- Keeps the ship's side off a sonar array on the flank of a towed vehicle.
- Datum: vehicle centreline and nose; all at one height.
- The array's face reaches 420 mm out from the centreline. The deck bay ends at 600.
- Front: starts 389 out and 316 aft, in line with a short stub that leaves the cage at 40° to the centreline. The stub is cut from whatever section is chosen here.
- Rear: ends square against a side panel, 353 out and 2,850 aft.
- Struts hold it from inboard at 1,215 and 2,340 aft; hoops meet it from below at 790 and 2,510.
- Load: 1 kN inward, anywhere along its widest line.
- Seawater at 35 MPa.
- Two a year.

A rounded, smooth bar slides along a hull where an edge would catch, so this is pipe: 33.7 × 2.6 in S235, bent from one length.

Its long straight runs 483 mm out. The pipe's inner side is then at 466, which is 46 mm clear of the array, and its outer side at 500 stays well inside the bay. Between the struts the span is 1,125 mm. A push of 1 kN gives 281 N m, or 153 MPa on 1.84 cm³, and a deflection of about 5 mm.

There are two bends, 40° at the front and 90° at the rear. Both have a radius of 68 mm, twice the pipe's diameter, so one bending die does them.

Sealed, the pipe would see 35 × 33.7 / (2 × 2.6) = 227 MPa from the sea. Two 8 mm holes right through it, near its ends, let the water in.

The part in FreeCAD (millimetres):

```python
"""Guard rail. The origin is the middle of its front end, 389 out from the centreline and 316 aft of the nose; X points outboard, Y aft."""

import FreeCAD as App
import Part
from FreeCAD import Vector
from math import cos, radians, sin, tan

Z = Vector(0, 0, 1)
LENGTH = 3000
HALF = 350
POST_H = 40
FRAMES = (250, 1195, 2320, LENGTH - POST_H)
FLOOD_D = 8
PANEL_T = 3
PIPE_D = 33.7
PIPE_WALL = 2.6
GUARD_X = 483
GUARD_END = 2850
GUARD_FLARE = 40
GUARD_R = 68
STUB_L = 60


def fillet_polyline(points, radius):
    """The edges of a polyline with rounded corners, in order."""
    edges = []
    start = points[0]
    for before, corner, after in zip(points, points[1:], points[2:]):
        u = (before - corner).normalize()
        v = (after - corner).normalize()
        half = u.getAngle(v) / 2
        a = corner + u * (radius / tan(half))
        b = corner + v * (radius / tan(half))
        middle = corner + (u + v).normalize() * (radius / sin(half) - radius)
        edges.append(Part.LineSegment(start, a).toShape())
        edges.append(Part.Arc(a, middle, b).toShape())
        start = b
    edges.append(Part.LineSegment(start, points[-1]).toShape())
    return edges


def point_at(edges, s):
    """The point at length s along the edges."""
    for e in edges:
        if s <= e.Length:
            return e.valueAt(e.getParameterByLength(s))
        s -= e.Length
    raise ValueError("point lies beyond the end of the path")


def round_on(edges, d):
    """The section of a rod or pipe at the start of its path."""
    first = edges[0]
    at = first.valueAt(first.FirstParameter)
    along = first.tangentAt(first.FirstParameter)
    return Part.Wire([Part.Circle(at, along, d / 2).toShape()])


FLARE = Vector(sin(radians(GUARD_FLARE)), cos(radians(GUARD_FLARE)), 0)
GUARD_ROOT = Vector(HALF, FRAMES[0] + POST_H / 2, 0)
GUARD_LINE = [
    GUARD_ROOT + FLARE * STUB_L,
    GUARD_ROOT + FLARE * ((GUARD_X - HALF) / FLARE.x),
    Vector(GUARD_X, GUARD_END, 0),
    Vector(HALF + PANEL_T, GUARD_END, 0),
]
GUARD_FLOODS = (300, 2400)
corners = [p - GUARD_LINE[0] for p in GUARD_LINE]

edges = fillet_polyline(corners, GUARD_R)
path = Part.Wire(edges)
outside = path.makePipeShell([round_on(edges, PIPE_D)], True, False)
inside = path.makePipeShell([round_on(edges, PIPE_D - 2 * PIPE_WALL)], True, False)
pipe = outside.cut(inside)

for s in GUARD_FLOODS:
    pipe = pipe.cut(Part.makeCylinder(FLOOD_D / 2, 2 * PIPE_D, point_at(edges, s) - Z * PIPE_D, Z))

result = pipe
Part.show(result)
```
